Belly of a running toy spider; everything else is mounted on it. Datum: leg axle at the mid-plane; x left, y rearward, z up; mm.
- Two AAA cells (10.5 x 44.5), axes at x ±5.4, z -10.5, between y -5 and 43, loaded from below; contacts 0.3 thick at both ends, with a 0.65 dimple toward each cell and a coil spring 3.8 across at each minus end, their tags led out through the top
- Gearbox, lowered from above: round drums of about 9.3 radius on the axle, outside x ±12.2
- Head and upper shell: 2 mm screws from below at (±10.3, -16.4) and (±14.4, 27.2)
- Circuit board: underside at z 10.2, holes at (±8.3, -34.6), screws at (±8, -26.8)
- Switch knob, 4 x 3.4, sliding 2 across at y -27.4
- Battery door: M2 insert, 3 across without its knurl, which is melted in, at (0, -9.8); tab behind y 46.4
- Two 0.9 wires, one over the other, pass each side at x ±10.7, clear of the clutch
- Handled by children; 200,000 a year

One piece must locate the cells, gearbox, board and shell, so I mould it in ABS, with everything drawn along z. The skin is 1.2 mm thick.

The battery bay has 1 mm walls and a radius of 5.4 mm, which leaves 0.3 mm on the largest cell's diameter. Contacts push up into 0.45 mm slots from the open belly, and small ways through the roof let their tags out.

Half-round notches of 9.4 mm radius take the gearbox drums from above. Four towers carry the shell screws, with their heads sunk from below. The board rests on pegs and bosses at z 10.2.

The knob's slot is 6.8 x 4.2 mm: knob plus travel, with 0.4 mm all round. On each shoulder of the bay two ribs form a channel 1 mm wide. Beads stand 0.15 mm into it and pinch the 0.9 mm wires, so they stay put while the gearbox goes in.

CAD program (build123d, mm):

```python
"""Lower body."""

import math
from bisect import bisect
from functools import cache
from build123d import *

DRAFT = 1
WALL = 1.2
SEAM = 0.1  # play between mouldings
SKIN = [
    (-39, 18.6, 17, 9.4, 15.5, 2.2, 4), (-36, 18.6, 17, 6, 15.5, 2.2, 3.8), (-33, 18, 17, 4.2, 15.5, 2.2, 3.5), (-28, 16.6, 17, 2.6, 15.5, 2.2, 3),
    (-22, 15.2, 19, 2, 15.5, 2.2, 2.2), (-16, 17.9, 23, -4, 14.6, 2.1, 1.7), (-10, 20, 26.2, -14, 11, 2.1, 1.7),
    (-5, 21.1, 27.6, -19, 8.7, 2.1, 2.2), (0, 21.8, 27.8, -21.5, 6.4, 2.1, 2.5), (10, 22.5, 26, -24.3, 2.8, 2.1, 2.8),
    (20, 21.8, 22.3, -24.6, -0.9, 2.1, 3), (30, 18.8, 17, -22.8, -4.5, 2.1, 3), (38, 15.4, 10.8, -20.5, -7.4, 2.3, 3),
    (44, 12.8, 4.4, -18.7, -9.6, 2.6, 3.2), (50, 8.4, -3.6, -16.6, -11.8, 2.4, 2.8), (54, 4.9, -9.6, -15.5, -13.3, 2.1, 2.2),
    (56, 2.2, -12.6, -15, -14, 2, 2),
]
SHELL_DEPTH = 0.6
PANEL_DEPTH = 1
PANEL_WALL = 1.1
POCKET_DEPTH = PANEL_DEPTH + PANEL_WALL + 0.05
POCKET_WALL = 1
NECK_Y, CHIN_Y, HEAD_Z = -22.3, -38, 11.5
RIM = [(NECK_Y, 15.6), (-17, 15.2), (-9, 10.5), (0, 6.4), (66, -17.6)]  # y, z of the seam between the shells
PANEL = [(6.3, -20), (6.3, -11.5), (8.5, -3.7), (10.1, -2.3), (10.7, 1), (9.4, 2.8), (9.4, 4.7), (7.8, 6.8), (8.6, 13.2), (14.2, 19.2), (13.6, 22.5),
         (14, 27), (9.7, 33, 1), (4.6, 37.6), (4.6, 39.3), (6.8, 41.2, 1), (7.9, 44, 1), (6.9, 48.2, 1), (4.6, 51.8, 1), (3, 54), (2.8, 57)]
POCKET_FOOT = [(12, 19), (19.2, 12.6), (23, 11), (27, 7.1), (31, 6.4), (35, 6.4), (39, -20)]  # lower edge of the pocket's wall
ROLL = [(-22, 14.6, 0.9), (-17.5, 13.3, 1.9), (-13.5, 11.2, 2), (-8.8, 8.6, 1.8)]  # y, z and radius of the lip under the shell's front edge


def polar(origin, length, angle):
    return origin[0] + length * math.cos(math.radians(angle)), origin[1] + length * math.sin(math.radians(angle))


AXLE = (0, 0)
DRUM_R = 9.3
CELL_X = 5.4
CELL_Z = -10.5
BAY_R, BAY_WALL, BAY_FROM, BAY_TO = 5.4, 1, -5, 43
CONTACT_WIDE = 7
CONTACT_BARE = 2.8
CONTACT_HIGH = -7.2
SLOT = 0.45
TAG_WIDE, TAG_WAY = 3, 1
TAG_Z = CELL_Z + BAY_R + BAY_WALL  # the bay's roof
FLOOR_Z, STEP_Y, STEP_Z, DOOR_END = -12.5, -6.3, -8.5, 46.4
DOOR_SCREW_Y = -9.8
INSERT_D = 3
INSERT_BOSS_D = 5.6
DOOR_TAB = (6, 2, -14, -12.8)  # width, reach, bottom, top
PILOT_D = 1.6
CLEAR_D = 2.2
BOSS_D = 4.4
HEAD_ROOM_D = 4.3
TOWER_D = 6.4
SHELL_SCREWS = [(10.3, -16.4, HEAD_Z, 8.6), (14.4, 27.2, -4.8, -7)]  # x, y, top of the tower, seat of the head
SPIGOT = 0.7
BOARD_Z = 10.2
BOARD_THICK = 1
BOARD_PEG = (8.3, -34.6)
BOARD_PEG_D = 1.6
BOARD_SCREW = (8, -26.8)
BOARD_SCREW_LONG = 5
SWITCH_Y = -27.4
SWITCH_TRAVEL = 2
KNOB = (4, 3.4, 2)
KNOB_PLAY = 0.4
CHANNEL_X = 10.7
CHANNEL_WIDE = 1
CHANNEL_RIB = 0.9
CHANNEL_TO = 22
WIRE_GRIPS, GRIP_PROUD = [-4, 4, 12, 20], 0.15  # y of the beads that pinch them


def blend(rows, y):
    """The row at y, on curves that pass through the given rows and never overshoot them."""
    y = min(max(y, rows[0][0]), rows[-1][0])
    k = min(bisect([row[0] for row in rows], y), len(rows) - 1) - 1
    step = rows[k + 1][0] - rows[k][0]
    t, values = (y - rows[k][0]) / step, []
    for i in range(1, len(rows[0])):
        a, b, c = ((rows[j + 1][i] - rows[j][i]) / (rows[j + 1][0] - rows[j][0]) for j in (max(k - 1, 0), k, min(k + 1, len(rows) - 2)))
        start, end = (2 * p * b / (p + b) if p * b > 0 else 0 for p in (a, c))
        values.append(rows[k][i] + step * t * (b * t * (3 - 2 * t) + start * (1 - t) ** 2 + end * t * (t - 1)))
    return values


def inset(rows, y, column, depth):
    """A column's curve at y, moved down by depth along its normal."""
    turns = [math.radians(a) for a in range(-80, 81, 4)]
    return (min if depth > 0 else max)(blend(rows, y + depth * math.sin(t))[column] - depth * math.cos(t) for t in turns)


def stations(first, last, count):
    """Places from first to last that close up toward the last, where the body rounds off."""
    return [first + (last - first) * math.sin(1.35 * k / count) / math.sin(1.35) for k in range(count + 1)]


def bulge(angle, full):
    """A point on a unit section: full 2 is a circle, 4 nearly a square."""
    c, s = math.cos(angle), math.sin(angle)
    r = (abs(c) ** full + abs(s) ** full) ** (-1 / full)
    return r * c, r * s


def arch(y, x0, x1, crease, top, full):
    """Half a section across y, from its widest line to its top or bottom; it leans in, for draft."""
    x, half, high = (x0 + x1) / 2, (x1 - x0) / 2, top - crease
    lean = min(0.035 * abs(high), 0.3 * half)
    points = [Vector(x + (half - lean * s) * c, y, crease + high * s) for c, s in (bulge(math.pi * k / 12, full) for k in range(13))]
    return Edge.make_spline(points, [Vector(-lean, 0, way * high) * (math.pi / 12) for way in (1, -1)], parameters=list(range(13)), scale=False)


def half_body(rows):
    """A flat-sided body through rows of y, half width, widest line, top or bottom, fullness."""
    return Solid.make_loft([Wire([arch(y, -half, half, crease, top, full), Edge.make_line((-half, y, crease), (half, y, crease))]) for y, half, crease, top, full in rows])


def back_row(y, depth):
    crease, full = blend(SKIN, y)[3:5]
    return y, inset(SKIN, y, 0, depth), crease - 0.8 - 0.2 * depth, inset(SKIN, y, 1, depth), full


@cache
def back(depth):
    """The upper half of the body, depth under the skin. It runs a little past the seam."""
    return half_body([back_row(y, depth) for y in stations(-24 - 0.2 * depth, SKIN[-1][0] - 1.2 * depth, 24)])


@cache
def belly(depth):
    """The lower half of the body with the chin, depth under the skin."""
    rows = [(y, inset(SKIN, y, 0, depth), blend(SKIN, y)[3] + 0.8 + 0.2 * depth, inset(SKIN, y, 2, -depth), blend(SKIN, y)[5])
            for y in stations(CHIN_Y - SHELL_DEPTH + depth, SKIN[-1][0] - 1.2 * depth, 28)]
    return half_body(rows)


def both(points):
    """An outline from its left side."""
    return points + [(-p[0], *p[1:]) for p in points[::-1] if p[0]]


def outline(points, z, grow):
    """A closed wire at height z, grown outward. Curves run through the points that have a third value."""
    first = next(k for k, p in enumerate(points) if len(p) == 2)
    points = points[first:] + points[:first]
    corners = [Vector(p[0], p[1], z) for p in points]
    turn = math.copysign(1, sum(a.cross(b).Z for a, b in zip(corners, corners[1:] + corners[:1])))
    normals = [(b - a).cross(Vector(0, 0, turn)).normalized() for a, b in zip(corners, corners[1:] + corners[:1])]
    corners = [c + (normals[k - 1] + normals[k]) * (grow / (1 + normals[k - 1].dot(normals[k]))) for k, c in enumerate(corners)]
    sharp = [k for k, p in enumerate(points) if len(p) == 2] + [len(points)]
    runs = [(corners + corners[:1])[a:b + 1] for a, b in zip(sharp, sharp[1:])]
    return Wire([Edge.make_line(*run) if len(run) == 2 else Edge.make_spline(run) for run in runs])


def prism(points, z0, z1, grow=0.0, draft=DRAFT, at=None):
    """An outline drawn from z0 to z1; it has its size at z = at (z0 if not given) and narrows toward z1."""
    slope = math.tan(math.radians(draft)) * math.copysign(1, z1 - z0)
    return Solid.make_loft([outline(points, z, grow - slope * (z - (z0 if at is None else at))) for z in (z0, z1)], ruled=True)


def across(points, x0=-40, x1=40, **words):
    """An outline in y and z, drawn along the axle."""
    return prism(points, x0, x1, **{"draft": 0, **words}).moved(Location(Plane.YZ))


def oblong(x0, x1, y0, y1):
    return [(x0, y0), (x1, y0), (x1, y1), (x0, y1)]


def post(at, d, z0, z1, draft=DRAFT):
    """A round post or hole, d across at z0, that narrows toward z1."""
    plane, high = Plane((*at, z0), x_dir=(0.6, 0.8, 0), z_dir=(0, 0, z1 - z0)), abs(z1 - z0)
    return Solid.make_cone(d / 2, d / 2 - high * math.tan(math.radians(draft)), high, plane) if draft else Solid.make_cylinder(d / 2, high, plane)


def mirrored(*shapes):
    """The shapes and their twins on the right side."""
    return [*shapes, *(shape.mirror(Plane.YZ) for shape in shapes)]


def door_zone(grow):
    """What the battery door takes of the belly."""
    return across([(-25, STEP_Z + grow), (STEP_Y + grow, STEP_Z + grow), (STEP_Y + 0.1 + grow, FLOOR_Z + grow), (DOOR_END + min(grow, -0.2 * grow), FLOOR_Z + grow),
                   (DOOR_END + 0.5 + min(grow, -0.2 * grow), -30), (-25, -30)])


def bay(grow, y0, y1):
    """The battery bay from y0 to y1, open downward."""
    r, low = BAY_R + grow, FLOOR_Z - (0.5 if grow <= 0 else -0.3)
    with BuildPart() as part:
        with BuildSketch(Plane.XZ.offset(-y1 - 1)):
            with BuildLine():
                Polyline((CELL_X + r, CELL_Z), (CELL_X + r + 0.05, low), (-CELL_X - r - 0.05, low), (-CELL_X - r, CELL_Z))
                RadiusArc((-CELL_X - r, CELL_Z), (-CELL_X, CELL_Z + r), r)
                Line((-CELL_X, CELL_Z + r), (CELL_X, CELL_Z + r))
                RadiusArc((CELL_X, CELL_Z + r), (CELL_X + r, CELL_Z), r)
            make_face()
        extrude(amount=y1 - y0 + 2)
        add(prism(oblong(-20, 20, y0, y1), -20, 0, at=CONTACT_HIGH, draft=0.6), mode=Mode.INTERSECT)
    return part.part


def drum_notch(grow):
    """The notches in which the gearbox's drums lie."""
    r = DRUM_R + SEAM + grow
    return mirrored(across([(-r - 0.3, 18), (-r, 0), *((*polar(AXLE, r, a), 1) for a in range(195, 360, 15)), (r, 0), (r + 0.3, 18)], CELL_X + BAY_R + BAY_WALL + 0.4, 40))


def over_lower_body(lift=0.0):
    """All that lies over the lower body's rim and chin."""
    edge = [(-70, HEAD_Z), (NECK_Y, HEAD_Z), (NECK_Y + 0.1, RIM[0][1]), *RIM[1:]]
    return across([(y, z + lift) for y, z in edge] + [(RIM[-1][0], 60), (-70, 60)], -60, 60)


def knob_slot():
    long, wide = (KNOB[0] + SWITCH_TRAVEL) / 2 + KNOB_PLAY, KNOB[1] / 2 + KNOB_PLAY
    return oblong(-long, long, SWITCH_Y - wide, SWITCH_Y + wide)


def shell_screws():
    return [(side * x, y, top, seat) for x, y, top, seat in SHELL_SCREWS for side in (1, -1)]


def panel_prism(grow):
    return prism(both(PANEL), 35, -20, grow=grow, at=20, draft=0.6)


def shell_room(gap):
    """The hollow of the upper shell, less a gap; it steps down under the pocket of the back panel."""
    foot = across([(y, z - gap) for y, z in [(-30, POCKET_FOOT[0][1] - 4), *POCKET_FOOT]] + [(POCKET_FOOT[-1][0], -30), (-30, -30)])
    return back(SHELL_DEPTH + WALL + gap) - (panel_prism(1.2 + gap) - foot - back(POCKET_DEPTH + POCKET_WALL + gap))


def twins(at):
    return [at, (-at[0], at[1])]


def wire_channel():
    """Two ribs on the bay's left shoulder, which keep the wires from the clutch and the output gear."""
    inner, outer, front = CHANNEL_X - CHANNEL_WIDE / 2, CHANNEL_X + CHANNEL_WIDE / 2, BAY_FROM - 1
    ribs = [prism(oblong(x, x + CHANNEL_RIB, front, CHANNEL_TO), low, TAG_Z, at=TAG_Z - 1, draft=0.6) for x, low in ((inner - CHANNEL_RIB, CELL_Z + 3), (outer, FLOOR_Z))]
    return ribs + [post((outer + 0.4 - GRIP_PROUD, y), 0.8, TAG_Z - 0.4, CELL_Z, -0.6) for y in WIRE_GRIPS]


pegs = twins(BOARD_PEG)
roll = Solid.make_loft([Wire([Edge.make_ellipse(1.15 * r, 0.85 * r, Plane((blend(SKIN, y)[0] - 1.05, y, z), x_dir=(0, 0, 1), z_dir=(0, 1, 0)))]) for y, z, r in ROLL])
with BuildPart() as room:
    add(belly(SHELL_DEPTH + WALL))
    add(door_zone(WALL), mode=Mode.SUBTRACT)
    add(bay(BAY_WALL, BAY_FROM - 1.2, BAY_TO + 1.2), mode=Mode.SUBTRACT)
    add([post((x, y), TOWER_D, top, -20, -DRAFT) for x, y, top, _ in shell_screws()], mode=Mode.SUBTRACT)
    add(post((0, DOOR_SCREW_Y), INSERT_BOSS_D, STEP_Z + 4.4, STEP_Z, -DRAFT), mode=Mode.SUBTRACT)
    add([post(at, d, BOARD_Z, 0, -0.6) for places, d in ((pegs, BOARD_PEG_D + 1), (twins(BOARD_SCREW), BOSS_D)) for at in places], mode=Mode.SUBTRACT)
    add(mirrored(*wire_channel()), mode=Mode.SUBTRACT)
    add(prism(oblong(-4, 4, DOOR_END + 0.9, 56), DOOR_TAB[2] - 0.05, -22, draft=-DRAFT), mode=Mode.SUBTRACT)  # ledge for the door's tab
with BuildPart() as part:
    add(belly(SHELL_DEPTH))
    add(mirrored(roll))
    add(room.part, mode=Mode.SUBTRACT)
    add([over_lower_body(), door_zone(0), *drum_notch(0)], mode=Mode.SUBTRACT)
    # Bay, which rises into the upper shell, with a slot for each contact and a way for its tag
    add(bay(BAY_WALL, BAY_FROM - 1.2, BAY_TO + 1.2) & shell_room(0.2))
    add(bay(0, BAY_FROM + SLOT + BAY_WALL, BAY_TO - SLOT - BAY_WALL), mode=Mode.SUBTRACT)
    add(prism(oblong(-CELL_X - CONTACT_BARE, CELL_X + CONTACT_BARE, BAY_FROM, 0), FLOOR_Z - 1, CONTACT_HIGH + 0.2, at=CONTACT_HIGH, draft=0.6), mode=Mode.SUBTRACT)
    for x in (CELL_X, -CELL_X):
        add(prism(oblong(x - CONTACT_BARE, x + CONTACT_BARE, BAY_TO - 3, BAY_TO), FLOOR_Z - 1, CONTACT_HIGH + 0.2, at=CONTACT_HIGH, draft=0.6), mode=Mode.SUBTRACT)
        add(prism(oblong(x - CONTACT_WIDE / 2, x + CONTACT_WIDE / 2, BAY_TO - SLOT, BAY_TO), FLOOR_Z - 1, CONTACT_HIGH, at=CONTACT_HIGH, draft=0.6), mode=Mode.SUBTRACT)
    for x, y in ((CELL_X, BAY_TO - TAG_WAY), (-CELL_X, BAY_TO - TAG_WAY), (0, BAY_FROM)):
        x0, x1 = x - TAG_WIDE / 2 - 0.2, x + TAG_WIDE / 2 + 0.2
        add(prism(oblong(x0, x1, y, y + TAG_WAY), CONTACT_HIGH, 0, draft=0), mode=Mode.SUBTRACT)
        add(prism(oblong(x0, x1, max(y - 1, BAY_FROM), min(y + 2, BAY_TO)), CONTACT_HIGH, CELL_Z + BAY_R + 0.05, draft=0), mode=Mode.SUBTRACT)
    add(prism(oblong(-CELL_X - CONTACT_WIDE / 2, CELL_X + CONTACT_WIDE / 2, BAY_FROM, BAY_FROM + SLOT), FLOOR_Z - 1, CONTACT_HIGH, at=CONTACT_HIGH, draft=0.6), mode=Mode.SUBTRACT)
    # Screw towers, the hole for the door's insert, the board's pegs and pilot holes, and the slot for the switch
    for x, y, top, seat in shell_screws():
        add([post((x, y), HEAD_ROOM_D, seat, -30, -DRAFT), post((x, y), CLEAR_D, seat - 1, top, 0), post((x, y), BOSS_D + SEAM, top - SPIGOT, top + 1, 0)], mode=Mode.SUBTRACT)
    add(post((0, DOOR_SCREW_Y), INSERT_D, STEP_Z - 1, STEP_Z + 5, 0), mode=Mode.SUBTRACT)
    add([post(at, BOARD_PEG_D, BOARD_Z, BOARD_Z + BOARD_THICK + 0.4, 3) for at in pegs])
    add([post(at, PILOT_D + 0.05, BOARD_Z + 1, BOARD_Z + BOARD_THICK - BOARD_SCREW_LONG - 0.6, 0.5) for at in twins(BOARD_SCREW)], mode=Mode.SUBTRACT)
    add(prism(knob_slot(), 8, -5, draft=-DRAFT), mode=Mode.SUBTRACT)

result = part.part
```
